Starboard propeller for a twin-screw underwater vehicle; one a year. Seen from aft it turns anticlockwise to drive ahead.

From the shoulder it seats on, 30 across, going aft: the shaft is 24.98 across and ends at 56. A 6 mm cross pin, 50 long, sits at 6. A tail cone, 72 across, will clamp the hub at 60. The motor's cover, which stands still, ends 3 mm in front of the shoulder, 76 across.

The motor gives 14 N m, 25 at its peak, at up to 1,100 rpm. On survey the propeller pushes 76 N at 1.2 m/s; at a standstill we expect about 400 N. It also runs astern to hover. There is room for 400 mm across.

Sonars listen nearby, so keep the blades smooth in the flow. Sea water, 2 °C at depth.

One left-handed propeller doesn't pay for a mould, and machining twisted blades is slow. I sinter hub and blades in one piece of PA12, which also can't corrode on the stainless shaft.

Three blades reach about 330 across. Their pitch is 220, growing to about 260 at the tip, where the skew sets the flat sections off to one side. They have thin NACA sections, and skew that grows to 62 mm at the tip, so each edge enters disturbed water gradually.

At the hub a blade is about 57 wide and 20 thick. Thrust and torque together bend it with about 10.5 N m. With a modulus of 0.08 x 57 x 20² = 1,820 mm³ that gives 6 MPa.

The hub is 76 across and 60 long, to meet cover and cone. A slot in its front face, 6.2 wide and 9.5 deep, drops over the cross pin. At 25 N m each end of the pin presses with about 660 N along 12.3 mm. The pin is round and the slot's wall flat, so they meet on a narrow strip: at the 48 MPa or so that PA12 bears, it is 660 / (12.3 x 48) = 1.1 mm wide, and the pin sinks in by 0.05 mm. That adds a little to the slot's 0.2 mm of play, and the hub holds.

CAD program (FreeCAD, mm):

```python
"""Starboard propeller. In the sizes below z runs aft, with the shoulder at 140; the finished piece lies aslant for the printer, the middle of its hub at the origin."""

import math
import FreeCAD as App
import Part
from FreeCAD import Vector

SIDES = (1, -1)
PROPELLER_PITCH = 220
PROPELLER_Z = 140
HUB_R = 38
HUB_L = 60
BLADE_ROWS = [(30, 50, 22, 0), (62, 80, 13, 0), (95, 100, 8, 8), (123, 90, 5.5, 26), (141, 58, 4, 46), (148, 20, 3, 62)]  # radius, chord, thickness, skew
UP, AFT, PORT = Vector(0, 0, 1), Vector(0, 1, 0), Vector(1, 0, 0)


def half_section(profile):
    """A turned piece's section through (radius, z) corners; a third number chamfers the corner."""
    points = []
    for k, (r, z, *edge) in enumerate(profile):
        here = Vector(r, 0, z)
        neighbours = [Vector(p[0], 0, p[1]) for p in (profile[k - 1], profile[(k + 1) % len(profile)])]
        points += [here + (n - here).normalize() * edge[0] for n in neighbours] if edge else [here]
    return Part.Face(Part.makePolygon(points + points[:1]))


def naca(t):
    """The share of its greatest thickness that a four-digit section has, at t squared along its chord."""
    u = t * t
    return (0.2969 * t - 0.126 * u - 0.3516 * u ** 2 + 0.2843 * u ** 3 - 0.1036 * u ** 4) / 0.1


def turn(axis, angle):
    return App.Placement(Vector(), App.Rotation(axis, angle))


DRIVE_PIN_Z = 146
BLADE_Z, BLADE_EDGE, HUB_BORE = PROPELLER_Z + HUB_L / 2, 1.2, 25.3
PRINT_POSES = {hand: turn(PORT, 90) * turn(AFT, 50) * turn(UP, 23 * hand) * App.Placement(Vector(0, 0, -BLADE_Z), App.Rotation()) for hand in SIDES}  # a propeller lies aslant in the printer's room


def blade_section(radius, chord, thick, skew, hand):
    """A NACA four-digit section at the pitch's angle, its thin edge trailing."""
    angle = math.atan2(PROPELLER_PITCH, math.tau * radius)
    origin = Vector(radius, -hand * skew, BLADE_Z + skew * math.tan(angle))
    x_dir = Vector(0, -hand * math.cos(angle), math.sin(angle))
    y_dir = PORT.cross(x_dir)
    spots = [k / 8 for k in range(-8, 9)]
    half = lambda t: naca(abs(t)) * (thick - 0.3 * BLADE_EDGE) / 2 + t * t * BLADE_EDGE / 2
    points = [origin + x_dir * (chord * (t * t - 0.5)) + y_dir * math.copysign(half(t), t) for t in spots]
    curve = Part.BSplineCurve()
    curve.interpolate(Points=points, Parameters=spots)
    return Part.Wire([curve.toShape(), Part.LineSegment(points[-1], points[0]).toShape()])


hand = 1

top, pose = PROPELLER_Z + HUB_L, PRINT_POSES[hand]
blade = Part.makeLoft([blade_section(*row, hand) for row in BLADE_ROWS], True, False, False, 8)
section = half_section([(HUB_BORE / 2, PROPELLER_Z, 0.5), (HUB_R, PROPELLER_Z, 0.5), (HUB_R, top - 6), (HUB_R - 2, top), (HUB_BORE / 2, top, 0.5)])
hub = section.rotated(Vector(), UP, 60).revolve(Vector(), UP, 360)  # the seam lies between two blades
screw = hub.multiFuse([blade.rotated(Vector(), UP, a) for a in range(0, 360, 120)]).removeSplitter()

# slot for the drive pin, 58 x 6.2 overall
r = 6.2 / 2
x = 58 / 2 - r
z = PROPELLER_Z
outline = [
    Part.LineSegment(Vector(-x, -r, z), Vector(x, -r, z)),
    Part.Arc(Vector(x, -r, z), Vector(x + r, 0, z), Vector(x, r, z)),
    Part.LineSegment(Vector(x, r, z), Vector(-x, r, z)),
    Part.Arc(Vector(-x, r, z), Vector(-x - r, 0, z), Vector(-x, -r, z)),
]
slot = Part.Face(Part.Wire([c.toShape() for c in outline])).extrude(UP * (DRIVE_PIN_Z + 3.5 - PROPELLER_Z))
screw = screw.cut(slot)

result = screw.transformed(pose.toMatrix())
Part.show(result)
```
